You have the innermost piece of a drone's camera gimbal: the case round the camera itself.

Datum: the point where roll and tilt axes cross; x right, y aft, z up. The tilt motor is on the left. Its turning face, 23 mm across, is at x = -6.5, with M2 threads at y = ±7 on the tilt axis's level, and leads come out of its shaft through a bush with a 5.4 mm shank. Peak torque is 0.035 N m.

The camera module has a 9.9 mm lens barrel, then a 12 mm round body, and from 10 to 22 mm behind the front it is 14 mm square. It is screwed to a flat 1.5 mm lid, which closes your case from behind.

The case tilts from 90 degrees down to 30 up while rolling 45 degrees each way. A fixed arm passes 24 mm above the datum, and one that rolls with the case 22 mm behind. We build 300 a year.

The case must hold small threads in thin walls and turn close under an arm. It is milled from 6061 bar in three set-ups, and needs no mould at 300 a year.

It is a cup, 24.5 mm wide and 22 mm deep and high, with 1.5 mm side walls and a 2 mm front. It reaches 12 mm ahead of the tilt axis and 10 mm behind, which helps to balance the lid. The fore-and-aft edges are rounded to 4.5 mm: rolled and tilted together, square corners would just touch the upper arm, and these pass it by about 1.5 mm.

Two M2 screws fix the left wall to the motor. At 14 mm apart they see 2.5 N each at peak torque. They are driven through two matching holes in the right wall.

The cavity's corners stay thick, for four M1.6 threads that take the lid. The lens looks out through a 10 mm hole in a shallow round recess.

The model, in CadQuery:

```python
"""Camera case. Cup that is open to the rear; the origin is on the tilt axis, midway across the case's width, 5.75 mm to the right of the datum."""

import cadquery as cq

PITCH = {1.6: 0.35, 2: 0.4, 2.5: 0.45, 3: 0.5}
GM_PCD = 14
CAMERA = (24.5, 22, 22)
CAMERA_R = 4.5
CAMERA_EDGE = 0.8
CAMERA_WALL = 1.5
CAMERA_FRONT = -12
LID_SCREWS = (9.3, 8)
LENS_D = 10


def quarters(x, y):
    return [(x, y), (-x, y), (-x, -y), (x, -y)]


def turned(*profile):
    """A solid of revolution about z from (radius, z) corners."""
    return cq.Workplane("XZ").polyline(profile).close().revolve(360, (0, 0, 0), (0, 1, 0))


def drilled_depth(size, depth):
    return depth + 3 * PITCH[size]


def tapped(size, depth):
    """A blind tapped hole, down from z = 0."""
    core, deep = (size - PITCH[size]) / 2, drilled_depth(size, depth)
    return turned((0, 0.5), (size / 2, 0.5), (size / 2, -depth), (core, -depth), (core, -deep), (0, -deep - 0.6 * core))


LEAD_HOLE = 5.5
LID_THREAD, CAMERA_FACE, BEZEL = 4.5, 2, (13.4, 0.8)
ACCESS_D = 2.2

width, depth, height = CAMERA
front = cq.Workplane("XZ", origin=(0, CAMERA_FRONT, 0))
rear = cq.Workplane("XZ", origin=(0, CAMERA_FRONT + depth, 0))

case = (
    front.rect(width, height)
    .extrude(-depth)
    .edges("|Y")
    .fillet(CAMERA_R)
    .faces("<Y")
    .edges()
    .chamfer(CAMERA_EDGE)
)

room = (
    rear.rect(width - 2 * CAMERA_WALL, height - 2 * CAMERA_WALL)
    .extrude(depth - CAMERA_FACE)
    .edges("|Y")
    .chamfer(5.3)
    .edges("|Y")
    .fillet(4.1)
)
case = case.cut(room)

case = (
    case.copyWorkplane(cq.Workplane("XZ", origin=(0, CAMERA_FRONT, 0)))
    .cboreHole(LENS_D, BEZEL[0], BEZEL[1], 2 * CAMERA_FACE)
)

lid_screw = tapped(1.6, LID_THREAD).rotate((0, 0, 0), (1, 0, 0), -90)
for x, z in quarters(*LID_SCREWS):
    case = case.cut(lid_screw.translate((x, CAMERA_FRONT + depth, z)))

lead = (
    cq.Workplane("YZ", origin=(-width / 2, 0, 0))
    .circle(LEAD_HOLE / 2)
    .extrude(2 * CAMERA_WALL, both=True)
)
case = case.cut(lead)

# the two screws on the left, and the driver's way to them on the right
access = (
    cq.Workplane("YZ")
    .pushPoints([(s * GM_PCD / 2, 0) for s in (-1, 1)])
    .circle(ACCESS_D / 2)
    .extrude(width, both=True)
)
case = case.cut(access)

result = case
```
